- Four of these hang a 30 g camera gimbal under a drone and keep the rotors' shake out of the picture.
- Upper plate: 1.2 mm thick, fixed. Lower plate: 1.4 mm thick, floating. Their facing sides are 5 mm apart.
- Each plate has a 6 mm round hole for it, in line with the other.
- The rotors shake the frame at about 122 Hz in a hover. No more than a fifth of that should reach the lower plate.
- The weight pulls on the part all the time; a hard landing multiplies it by five.
- Fitted by hand, without glue or tools that cut.
- Outdoors, 0 to 40 °C.
- 240,000 a year.

To pass less than a fifth of a 122 Hz shake, the mount must ring well below 50 Hz. I aim at 37 Hz. Each part carries 7.5 g, so it needs 0.0075 × (2π × 37)² = 405 N/m, or about 0.4 N/mm.

A solid silicone post 6 mm thick would be far too stiff: with a modulus near 1 MPa it gives about 5.7 N/mm and rings at about 140 Hz, close to the rotors. So I use a hollow ball, 9 mm across with a wall of 0.5, in soft silicone of about 30 Shore A. Its wall bends instead of stretching. The stiffness is an estimate to be tested.

A neck at each end fills its 6 mm hole, and a lip 7.4 mm across holds the plate from beyond. The lips are bevelled, so they pull through by hand. The part is open from end to end, which lets the lips squeeze inward and lets the moulding be stripped off its ball-shaped core.

The part in CadQuery (millimetres):

```python
"""Damper. ; z = 0 lies on the floating plate."""

import cadquery as cq

WALL = 1.2
MOTOR_WALL = 1.4
DAMPER_GAP, DAMPER_NECK, DAMPER_D, DAMPER_WALL = 5, 6, 9, 0.5  # hollow balls of 30 Shore A and 0.4 N/mm: 37 Hz, against the rotors' 122 in a hover

neck, waist = DAMPER_NECK / 2, DAMPER_GAP / 2
bore, rise = neck - DAMPER_WALL, 0.4 * DAMPER_WALL
low, high = -MOTOR_WALL, DAMPER_GAP + WALL

result = (
    cq.Workplane("XZ")
    # the room in it, which is open at both ends
    .moveTo(bore, low - 0.9)
    .lineTo(bore, rise)
    .threePointArc((DAMPER_D / 2 - DAMPER_WALL, waist), (bore, DAMPER_GAP - rise))
    .lineTo(bore, high + 0.9)
    # the upper lip
    .lineTo(neck + 0.2, high + 0.9)
    .lineTo(neck + 0.7, high + 0.5)
    .lineTo(neck + 0.7, high)
    .lineTo(neck, high)
    # the ball between its necks
    .lineTo(neck, DAMPER_GAP)
    .lineTo(neck + 0.2, DAMPER_GAP)
    .threePointArc((DAMPER_D / 2, waist), (neck + 0.2, 0))
    .lineTo(neck, 0)
    .lineTo(neck, low)
    # the lower lip
    .lineTo(neck + 0.7, low)
    .lineTo(neck + 0.7, low - 0.5)
    .lineTo(neck + 0.2, low - 0.9)
    .close()
    .revolve(360, (0, 0, 0), (0, 1, 0))
)
```
